The carriage of a cutting machine pulls an energy chain with hoses and cables along behind it, and this part links the two. Its datum is the lower rear edge of the carriage's shelf, midway between two M5 threads that are 44 mm apart and 7.5 mm up. The chain's end has a foot 36 mm long and 116 mm wide that must rest 191 mm up; its middle is 14 mm to the left and 70 mm behind, and it has two M5 holes 20 mm ahead of and behind that middle. Allow for 50 N downwards or along the travel, and no more than 3 mm of sag. The production is 12 machines a year.

An upright against the shelf and an arm under the chain's foot make an L, so one bend is enough. The arm reaches 70 + 58 = 128 mm back and carries the foot over its full width. At 70 mm wide it also covers the foot's far edge, 32 mm to the left.

The sheet's thickness follows from the sag. With 50 N at 70 mm, the upright bends with 3.5 N m over its whole height. At 3 mm the arm drops about 1.6 mm and the stress is 3500/105 = 33 MPa. At 2 mm it would drop more than 5 mm.

It is laser-cut from S235 and bent at an inside radius of 3 mm. Two 5.5 mm holes at the bottom meet the shelf's threads, and two in the arm take the chain's screws.

The model, in OpenSCAD:

```openscad
// Tow bracket.

$fn = 96;
eps = 0.01;

CLEAR_5 = 5.5;
SHEET = 2;
BLOCK_H = 30;
PAD_T = 10;
BEAM = [140, 140, 4];
BEAM_Y = 3245;
BEAM_Z = 865;
BEAM_FACE = BEAM_Y - BEAM[0] / 2;
BEAM_TOP = BEAM_Z + BEAM[1] / 2;
OUTRIGGER = [140, 169, 12];
OUTRIGGER_Z = 805;
TRAY_Z = OUTRIGGER_Z + OUTRIGGER[1];
TRAY_FLOOR = TRAY_Z + SHEET;
CROSS_CHAIN_RADIUS = 95;
CROSS_CHAIN_WIDTH = 116;
CROSS_CHAIN_HEIGHT = 40;
CROSS_CHAIN_MOVING = 61;
CHAIN_Y = 3390;
CHAIN_LIFT = CROSS_CHAIN_HEIGHT / 2 + 1;
CHAIN_Z = TRAY_FLOOR + CHAIN_LIFT;
CHAIN_END_HOLES = [for (s = [-1, 1]) [45, s * 20]];
CARRIAGE_BACK = BEAM_FACE - PAD_T - BLOCK_H;
SHELF_L = 185;
SHELF_T = 15;
SHELF_Z = BEAM_TOP + PAD_T + BLOCK_H;
SHELF_BACK = CARRIAGE_BACK + SHELF_L;
// bracket that tows the chain
TOW_X = 120;
TOW_W = 70;
TOW_T = 3;
TOW_SCREWS = 44;
TOW_TOP = CHAIN_Z + 2 * CROSS_CHAIN_RADIUS - CHAIN_LIFT;

high = TOW_TOP - SHELF_Z;
reach = CHAIN_Y - SHELF_BACK;

function arc(c, r, from, to) =
    let (n = $fn / 4)
    [for (k = [0:n]) let (a = from + (to - from) * k / n) c + r * [cos(a), sin(a)]];

// Sheet with one leg up and one leg back, bent at an inside radius of one thickness.
module folded_section(length, height, t) {
    bend = [2 * t, height - 2 * t];
    polygon(concat(
        [[length, height]],
        arc(bend, 2 * t, 90, 180),
        [[0, 0], [t, 0]],
        arc(bend, t, 180, 90),
        [[length, height - t]]
    ));
}

module hole(d, depth) {
    translate([0, 0, -eps])
        cylinder(d = d, h = depth + 2 * eps);
}

difference() {
    rotate([90, 0, 90])
        linear_extrude(TOW_W, center = true)
            folded_section(reach + CROSS_CHAIN_WIDTH / 2, high, TOW_T);

    for (x = [-TOW_SCREWS / 2, TOW_SCREWS / 2])
        translate([x, 0, SHELF_T / 2])
            rotate([-90, 0, 0])
                hole(CLEAR_5, TOW_T);

    for (p = CHAIN_END_HOLES)
        translate([CROSS_CHAIN_MOVING + p[0] - TOW_X, reach + p[1], high - TOW_T])
            hole(CLEAR_5, TOW_T);
}
```
